A water cooler has a flat stainless plate, 5 mm thick, at each end, with a 17.2 mm hole in its middle. Design the connection piece that sits in this hole and takes the hose elbow. One design serves both ends, so a year's 400 coolers need 800.

The elbow has a male G 1/4 thread, 9 mm long. It seals with an O-ring under its 16 mm hexagon, against the flat outer face of your part. It is screwed in after the cooler is finished, and may be replaced later.

House water flows through at 3.8 l/min and up to 10 bar. Nothing may stand into the cooler beyond the plate's inner face, or air would stay trapped under the upper plate. Outside, an oil fitting comes within 25 mm of the hole's axis.

This is a round piece with a thread through it, so it is turned from bright bar. 304 stainless stands the water and welds to the plate.

A spigot of 17 mm centres it in the plate's hole. It is 5 mm long, as thick as the plate, and so ends flush inside. The body is 19 mm across, and its 1 mm step rests on the plate and sets the height for welding.

The body stands 12 mm out. The elbow's thread uses only the outer 9 mm, which keeps it 3 mm away from the plate, where welding heat may distort the thread. The outer face is flat to 18 mm across, enough for the O-ring and the elbow's hexagon.

G 1/4 is tapped right through, so no step narrows the water's way. Water creeps past the thread as far as the O-ring, which lies within the 16 mm hexagon, so pressure pushes the elbow out with at most 1 MPa × π/4 × 16² = 201 N, which is little for this thread. Round the spigot, the wall is 1.9 mm.

CAD program (FreeCAD, mm):

```python
"""Water boss."""

import FreeCAD as App
import Part
from FreeCAD import Vector

G_14 = 13.16
EDGE = 0.5
COOLER_PLATE_T = 5
BOSS_D = 19
BOSS_H = 12
BOSS_SPIGOT = 17


def steps(start, *rows):
    """Lengths one after the other along z: (diameter, length)."""
    rods = []
    for size, length in rows:
        rods.append(Part.makeCylinder(size / 2, length, Vector(0, 0, start)))
        start += length
    return rods[0].multiFuse(rods[1:]).removeSplitter()


def end_edges(p):
    """The edges of a part's lowest and highest face."""
    levels = [e.CenterOfMass.z for e in p.Edges]
    low, high = min(levels), max(levels)
    return [e for e, z in zip(p.Edges, levels) if z < low + 0.001 or z > high - 0.001]


p = steps(-COOLER_PLATE_T, (BOSS_SPIGOT, COOLER_PLATE_T), (BOSS_D, BOSS_H))
p = p.makeChamfer(EDGE, end_edges(p))
# G 1/4, ISO 228
p = p.cut(Part.makeCylinder(G_14 / 2, COOLER_PLATE_T + BOSS_H + 2, Vector(0, 0, -COOLER_PLATE_T - 1)))

result = p
Part.show(result)
```
